When a table top folds, this bar makes the end leg swing with it. It is one side of a four-bar linkage and turns on an 8 mm bolt at each end.

Take the bolt in the trolley's post as the datum. With the table open, the bolt in the leg is 652 mm further out and 5 mm lower. Sideways, the bar has 15.6 mm at each bolt: at the leg between two spacers, 14.5 mm in diameter, and at the post between one such spacer and a 16 mm washer. A crossbar passes 46 mm below the datum bolt, and the bar's end must swing clear of it.

Push-on caps that reach 14 mm along the bar will close its ends. A player leaning on the table pulls the bar with 257 N. It is used outdoors, in plain view, and we need 40,000 a year.

The centre distance follows from the two bolts: the root of 652² + 5², or 652.02 mm. Both holes are drilled in one jig, because this length sets how upright the leg stands.

The pull is small. In a 30 x 15 mm S235 tube with a 1.2 mm wall it makes about 3 MPa beside the hole. The hollow section is there for stiffness along the length, at only 0.77 kg per metre. Its 15 mm width leaves 0.6 mm of play between the spacers.

The tube runs 26 mm past each hole. A cap covers 14 mm of that, and the spacer's edge is almost 19 mm from the end, so the two don't touch. The end still swings well clear of the crossbar.

The tube is sawn to 704 mm and powder coated. The 8.3 mm holes allow for the coat.

The part in FreeCAD (millimetres):

```python
"""Link. Z runs along the bar from its end at the trolley's post; the datum bolt lies along X at z = 26."""

import FreeCAD as App
import Part
from FreeCAD import Vector
from math import hypot

WALL = 1.2
TUBE_R = 2.5
RAIL_W = 15
RAIL_H = 30
PIVOT_AT = 496
PIVOT_DEPTH = 22
HINGE_AT, HINGE_DEPTH = 1148, 24
BOLT_HOLE = 8.3
UPRIGHT_DROP, LEG_DROP, LINK_END = 290, 293, 26
LINK_CENTRES = hypot(HINGE_AT - PIVOT_AT, HINGE_DEPTH + LEG_DROP - PIVOT_DEPTH - UPRIGHT_DROP)
LINK_LENGTH = LINK_CENTRES + 2 * LINK_END


def rounded_bar(width, height, radius):
    bar = Part.makeBox(width, height, LINK_LENGTH, Vector(-width / 2, -height / 2, 0))
    upright = [e for e in bar.Edges if abs(e.tangentAt(e.FirstParameter).z) > 0.99]
    return bar.makeFillet(radius, upright)


bore = rounded_bar(RAIL_W - 2 * WALL, RAIL_H - 2 * WALL, TUBE_R - WALL)

bolt_holes = [
    Part.makeCylinder(BOLT_HOLE / 2, 2 * RAIL_W, Vector(-RAIL_W, 0, LINK_END + z), Vector(1, 0, 0))
    for z in (0, LINK_CENTRES)
]

result = rounded_bar(RAIL_W, RAIL_H, TUBE_R).cut(bore).cut(bolt_holes)
Part.show(result)
```
